Please design the pivot between a headgate's adjusting rod and the link that it pulls.

Take the front face of the link as datum. The link is two plates, 27 mm thick together, with a 20.2 mm hole through both. The pin must be held firmly in them and be removable with spanners. In front of the face swings the rod's eye: 15 mm thick, 40 mm wide, hole 25.4 mm. It needs about 1 mm of play on each side and must not come off.

The rod pulls across the pin with up to 29 kN while the eye rocks through some 15°. In use there is 40 mm free in front of the datum and 30 mm behind the plates; with the gate open there is 100 mm in front and 50 mm behind for fitting and removing the pin. The gate lives outdoors. We need 300 a year.

The pin is an overhung beam. The eye's middle is 8.5 mm in front of the plates, so the 20 mm shank sees 29,000 × 8.5 / 785 mm³ = 314 MPa in bending and 92 MPa in shear, about 350 MPa combined. S355 of this size yields at 345 MPa, so the pin is 42CrMo4, quenched and tempered to yield at 750 MPa or more, turned in one piece and zinc plated.

From the front:
- a 34 mm head, 8 mm thick, with flats 30 mm apart for a spanner;
- a 25 mm journal, 17 mm long, which gives the 15 mm eye 2 mm of play in all;
- the 20 mm shank, 26 mm long. It stops 1 mm short of the plates' back, so the nut clamps the plates against the journal's shoulder;
- an M16 thread with a 3 mm relief, ending 22 mm behind the plates.

The part in FreeCAD (millimetres):

```python
"""Eye pin."""

import FreeCAD as App
import Part
from FreeCAD import Vector

SHAFT_CHAMFER = 1.5
LINK_T = 15
STIFFENER_T = 12
LINK_BOLT = 16
LINK_SLEEVE_D = 25
LINK_SLEEVE_LENGTH = 17
EYE_SHANK_D = 20
EYE_HEAD_D = 34
EYE_HEAD_T = 8
EYE_FLATS = 30
EYE_THREAD = 23

CORE_D, RELIEF = 13, 3  # of an M16 thread
EYE_SHANK_END = 1 - LINK_T - STIFFENER_T

z = EYE_SHANK_END - EYE_THREAD
tip = Part.makeCone(LINK_BOLT / 2 - SHAFT_CHAMFER, LINK_BOLT / 2, SHAFT_CHAMFER, Vector(0, 0, z))
thread = Part.makeCylinder(
    LINK_BOLT / 2, EYE_THREAD - RELIEF - SHAFT_CHAMFER, Vector(0, 0, z + SHAFT_CHAMFER)
)
relief = Part.makeCylinder(CORE_D / 2, RELIEF, Vector(0, 0, EYE_SHANK_END - RELIEF))
shank = Part.makeCylinder(EYE_SHANK_D / 2, -EYE_SHANK_END, Vector(0, 0, EYE_SHANK_END))
sleeve = Part.makeCylinder(LINK_SLEEVE_D / 2, LINK_SLEEVE_LENGTH)

head = Part.makeCylinder(EYE_HEAD_D / 2, EYE_HEAD_T, Vector(0, 0, LINK_SLEEVE_LENGTH))
head.rotate(Vector(0, 0, 0), Vector(0, 0, 1), 90)  # the seam goes away with a flat
flats = Part.makeBox(
    2 * EYE_FLATS, EYE_FLATS, EYE_HEAD_T, Vector(-EYE_FLATS, -EYE_FLATS / 2, LINK_SLEEVE_LENGTH)
)
head = head.common(flats)

pin = tip.multiFuse([thread, relief, shank, sleeve, head]).removeSplitter()

result = pin
Part.show(result)
```
